- The crosspiece of a waiter robot's frame: it joins both arms and the neck to the mast. Datum: its centre, on the shoulder axis.
- Below: a 40 mm square mast ends 20 mm under the axis. Flat tie plates in front and behind hold bar and mast together, with two M6 bolts from front to back, 13 mm either side and 7 mm below the axis.
- Ends: each arm has a 25 mm round stub that reaches in to 36 mm from the centre and thickens to 36 mm diameter at 88.5 mm. From behind, an M8 screw enters it at 50 mm and a fitted 10 mm shoulder screw at 75 mm; the latter alone must place the arm.
- Above: a neck tube on two M6 screws, 22 mm either side and 8 mm behind the centre, its foot 20 mm over the axis.
- Load: 113 N on the tray, 259 mm ahead, possibly all on one arm.
- It goes in sideways through a round 80 mm opening in the torso.
- 200 a year.

The load twists the bar with 113 x 0.259 = 29 N m. The ties take that as a pull and push of about 700 N, 40 mm apart, provided they lie flat on bar and mast alike. So the bar is 40 mm square like the mast, in aluminium 6061-T6, sawn to 176 mm and drilled in a jig. Its diagonal of 57 mm passes the 80 mm opening.

Each end has a reamed 25 mm bore, 55 mm deep, which leaves 3 mm beyond the stub's end and 7.5 mm of wall. The middle 66 mm stays solid for the tie bolts and the neck's threads.

In the rear wall, the hole at 75 mm is reamed to 10 mm for the fitted screw; the one at 50 mm is 9 mm, so the M8 screw only clamps. The sawn ends stop 0.5 mm short of the stubs' thicker part, so they never decide where an arm stands.

The part in CadQuery (millimetres):

```python
"""Shoulder bar."""

import cadquery as cq

BODY_Y = -8  # middle plane of torso, mast and upper arms
FITTED_D = 10  # the shoulder of an ISO 7379 screw with an M8 thread
MAST_W = 40
BAR_L = 176
TIE_SCREWS = [(13, -7), (-13, -7)]
STUB_D = 25
STUB_FROM = 36
STUB_SCREW = 50
FITTED_SCREW = 75
NECK_CIRCLE = 44
NECK_THREAD = 13.5
PITCH = {6: 1}
CORE = {6: 5}
CLEAR = {6: 6.6, 8: 9}

MAST_FACE = MAST_W / 2

bar = cq.Workplane("XY").box(BAR_L, MAST_W, MAST_W)

# stub sockets in both ends
socket = (
    cq.Workplane("YZ", origin=(STUB_FROM - 3, 0, 0))
    .circle(STUB_D / 2)
    .extrude(BAR_L / 2 - STUB_FROM + 3)
)
bar = bar.cut(socket).cut(socket.mirror("YZ"))

# screw holes from the back: stub and fitted screws into the sockets, tie screws through
back = cq.Workplane("XZ", origin=(0, MAST_FACE, 0))
bar = (
    bar.copyWorkplane(back)
    .pushPoints([(STUB_SCREW, 0), (-STUB_SCREW, 0)])
    .circle(CLEAR[8] / 2)
    .cutBlind(MAST_FACE)
    .copyWorkplane(back)
    .pushPoints([(FITTED_SCREW, 0), (-FITTED_SCREW, 0)])
    .circle(FITTED_D / 2)
    .cutBlind(MAST_FACE)
    .copyWorkplane(back)
    .pushPoints(TIE_SCREWS)
    .circle(CLEAR[6] / 2)
    .cutBlind(MAST_W)
)

# tapped M6 neck holes in the top; depth runs to the drill's point
depth = NECK_THREAD + 3 * PITCH[6] + 0.3 * 6
neck_hole = (
    cq.Workplane("XZ")
    .polyline([
        (0, 0),
        (6 / 2, 0),
        (6 / 2, -NECK_THREAD),
        (CORE[6] / 2, -NECK_THREAD),
        (CORE[6] / 2, -(depth - 0.3 * CORE[6])),
        (0, -depth),
    ])
    .close()
    .revolve(360, (0, 0), (0, 1))
)
for x in (NECK_CIRCLE / 2, -NECK_CIRCLE / 2):
    bar = bar.cut(neck_hole.translate((x, -BODY_Y, MAST_FACE)))

result = bar
```
